- Connects the gate contact on top of a bare power chip to a copper pad beside it. It carries gate pulses under 50 mA.
- Datum: x runs from chip to pad, z rises from the pad's top face.
- Chip: top at z = 0.25, edge at x = −1.2, gate contact at x = −2.8 to −1.8. The chip's sides, and the copper under it out to x = −0.6, can stand 150 V from the gate.
- Gate pad: x = 0.4 to 5.9. A soldered pin's foot occupies it from x = 3.4.
- A wide copper link runs alongside, its edge 1.6 mm from this part's axis.
- Soft gel covers everything to z = 2.17.
- Both ends are reflow soldered; the chip then cycles between 25 and 125 °C and must not be strained.
- 200,000 a year.

Current hardly matters here: a 0.8 × 0.15 mm copper strip sees 0.4 A/mm² at 50 mA. The thin section is for the chip's sake. Copper grows about 10 ppm/K more than the ceramic below, so 2.7 mm between the feet changes by some 0.003 mm over 100 K, and a thin arch bends to take that up.

The underside rises to z = 1.2 between the feet. This keeps the strip 0.4 mm from the chip's edge and about 0.6 mm from the live copper beside it, all within the gel. Its top, at 1.35, stays well covered.

A progressive die makes the four 45° bends with a 0.3 mm inside radius, twice the thickness. The pad foot is 2.3 mm long, so the carrier strip can hold the piece there while the short chip foot is formed. It ends at x = 3.2, clear of the pin.

The model, in CadQuery:

```python
"""Gate link. The brief's x, from chip to pad, is y here; z is the same."""

import cadquery as cq

DIE_T = 0.25
ARCH = 1.2
GATE_LINK_W, GATE_LINK_T, GATE_LINK_R = 0.8, 0.15, 0.3
GATE_LINK_PATH = [(y, z + GATE_LINK_T / 2) for y, z in
                  [(-2.8, DIE_T), (-1.8, DIE_T), (-0.85, ARCH), (-0.3, ARCH), (0.9, 0), (3.2, 0)]]
path = GATE_LINK_PATH
width = GATE_LINK_W
thick = GATE_LINK_T
radius = GATE_LINK_R

middle = cq.Wire.makePolygon([cq.Vector(0, *p) for p in path]).fillet(radius + thick / 2)
strip = (
    cq.Workplane("XZ", origin=(0, *path[0]))
    .rect(width, thick)
    .sweep(cq.Workplane(obj=middle), transition="transformed")
)

result = strip
```
